- A safety gate on a machine's deck turns about a fixed 55 mm round post. This part is the gate's own upright, which surrounds that post and ties the gate together.
- Heights are from the deck; distances are from the post's axis.
- Two 10 mm lugs bear on the post and close the part's ends. The lower one's top is at 32 mm and the upper one's underside at 1,045 mm. Both are rounded to 55 mm radius about the axis.
- Two 45 mm square rails join one side, centred at 67.5 and 1,022.5 mm. Two 20 mm rods join it at 320 and 640 mm.
- On the other side a bolt with 40 mm collars slides 100 mm from the axis.
- Load: 1,000 N down on the gate's free edge, at 1,085 mm.
- Outdoors; 60 a year.

The post has to pass through, so this is a square tube: 70 x 70 x 4 mm, sawn to 1,013 mm to fill the space between the lugs. Inside it is 62 mm clear, which leaves 3.5 mm all round the post. Only the lugs touch it, and the tube needs no machining.

Strength doesn't set the section. The two rails share the load, 500 N each, over the 1.05 m beyond the tube's face, so each brings about 500 × 1.05 / 2 = 263 N m into it. With a section modulus of about 21,000 mm³ that is 13 MPa.

A flat side suits the square-cut rails: between its rounded corners the face is flat for 54 mm, which leaves 4.5 mm each side of a rail for a weld. The lugs stand 20 mm past the middle of each face, so the ends can be welded from outside, except above the upper rail. That rail's top is at 1,045 mm, flush with the tube's end, and fills the corner under the lug. There the rail's own weld is ground flush before the lug goes on, and the lug is welded along its rim to the rail's top. The tube's far side is 35 mm from the axis, well clear of the collars. S235 is ample.

The part in FreeCAD (millimetres):

```python
"""Gate stile. z = 0 is its lower end, 32 mm above the deck; the z axis is the post's axis."""

import FreeCAD as App
import Part
from FreeCAD import Vector

RAIL = 45
RAIL_POST = 1000
POST_WALL = 4
WASHER_T = 2
GATE_STILE = 70
GATE_FOOT_T = 20
GATE_LUG_T = 10
GATE_STILE_Z = GATE_FOOT_T + WASHER_T + GATE_LUG_T
GATE_STILE_L = RAIL_POST + RAIL - GATE_STILE_Z
width = GATE_STILE
height = GATE_STILE
wall = POST_WALL
length = GATE_STILE_L


def rounded_bar(width, height, radius):
    bar = Part.makeBox(width, height, length, Vector(-width / 2, -height / 2, 0))
    corners = [e for e in bar.Edges if e.BoundBox.ZLength > length / 2]
    return bar.makeFillet(radius, corners)


piece = rounded_bar(width, height, 2 * wall).cut(rounded_bar(width - 2 * wall, height - 2 * wall, wall))

result = piece
Part.show(result)
```
